- Visible foot of an oven cabinet in a clean room. It hides the frame and caster plates at the front and round both front corners.
- Datum: x from the middle, y rearward from the cabinet's front face, z from the floor.
- Behind it lies a 40 mm square tube, front at y = 1, top at z = 148. Side tubes have their outer faces at x = ±449.
- Caster plates reach out to x = ±448 and forward to y = 2, from z = 100 to 108. Nothing may hang below z = 100.
- The 900 mm wide front cover stands on it at z = 149 and is held by M6 screws that come up through it at x = ±180, y = 21.
- The side panels begin at y = 97.
- It meets shoes, trolleys and wet wiping. 120 a year.

This is one piece of 1 mm DC01, cut by laser and folded. It is welded to the frame and powder coated with it, so no screw or loose edge collects dirt at floor level.

The front is 900 x 49 mm, from the caster plates' underside to the foot of the cover. A 32 mm ledge folds back over the tube. The cover stands on this ledge, with the tube under it, so thin sheet is enough. The front also has the tube close behind it when a shoe strikes it.

Cheeks at both ends run 96.5 mm back along the side tubes and leave a 0.5 mm joint to the side panels. Their corners are left open in the blank and welded from outside.

The ledge has two 8 mm holes for the cover's M6 screws. The 1 mm of play all round takes up the error of a strip placed by welding.

The part in OpenSCAD (millimetres):

```openscad
/* Kick strip, drawn face up: x from the middle, y up from its lower edge (100 above the floor),
   z forward from the cabinet's front face. */

$fn = 96;

ROOMY_M6 = 8;
WIDTH = 900;
UNDERSIDE = 100;
SKIN = 1;
FACE_Y = 93;  // the face that the door seals on
KICK_LEDGE = 32;
PAD_T = 8;
TUBE = 40;
PLATE_T = 3;  // front plate and rear wall of the chamber
FRAME_Y = FACE_Y + PLATE_T;
TOE_Y = SKIN + TUBE / 2;
BASE_Z = UNDERSIDE + PAD_T + TUBE / 2;
FLOOR_Z = BASE_Z + TUBE / 2;
KICK_TOP = FLOOR_Z + SKIN;
RAIL_HOLES = [-360, -180, 0, 180, 360];  // the frame's row of screw places in x; the cover's M6 screws use two
SIDE_Y = FRAME_Y - SKIN;
QUARTERS = [RAIL_HOLES[1], RAIL_HOLES[3]];

high = KICK_TOP - UNDERSIDE;
deep = SIDE_Y + 2 * SKIN - 0.5;
bend = 2 * SKIN;  // outer radius of each fold
half = WIDTH / 2;

function arc(r, from, to, n = 24) =
    [for (i = [0:n]) let (a = from + (to - from) * i / n)
        [-bend + r * cos(a), -bend + r * sin(a)]];

// The section of a folded sheet: outer corner at the origin, legs toward -x and -y.
module folded(across, down, t = SKIN) {
    polygon(concat(
        [[-across, 0]],
        arc(bend, 90, 0),
        [[0, -down], [-t, -down]],
        arc(bend - t, 0, 90),
        [[-across, -t]]
    ));
}

// Face and ledge, with the corners relieved.
module sheet() {
    difference() {
        rotate([90, 0, 90])
            linear_extrude(2 * (half - SKIN - 0.2), center = true)
                translate([high, 0]) folded(high, KICK_LEDGE);
        // corner reliefs, filled by the weld
        for (s = [-1, 1])
            translate([s * half - bend, -2 * bend, -bend])
                cube([2 * bend, high + 2 * bend + SKIN, bend + SKIN]);
    }
}

// The cheek at the +x side, with its fold; the corner to the ledge is open.
module cheek() {
    translate([half, high - bend, 0])
        rotate([90, 0, 0])
            linear_extrude(high - bend) folded(bend + 1, bend + 1);
    translate([half - SKIN, 0, -deep])
        cube([SKIN, high, deep - bend]);
}

difference() {
    union() {
        sheet();
        for (s = [0, 1]) mirror([s, 0, 0]) cheek();
    }
    // holes for the front cover's screws, through the ledge
    for (x = QUARTERS)
        translate([x, high + SKIN, -TOE_Y])
            rotate([90, 0, 0])
                cylinder(d = ROOMY_M6, h = 16, center = true);
}
```
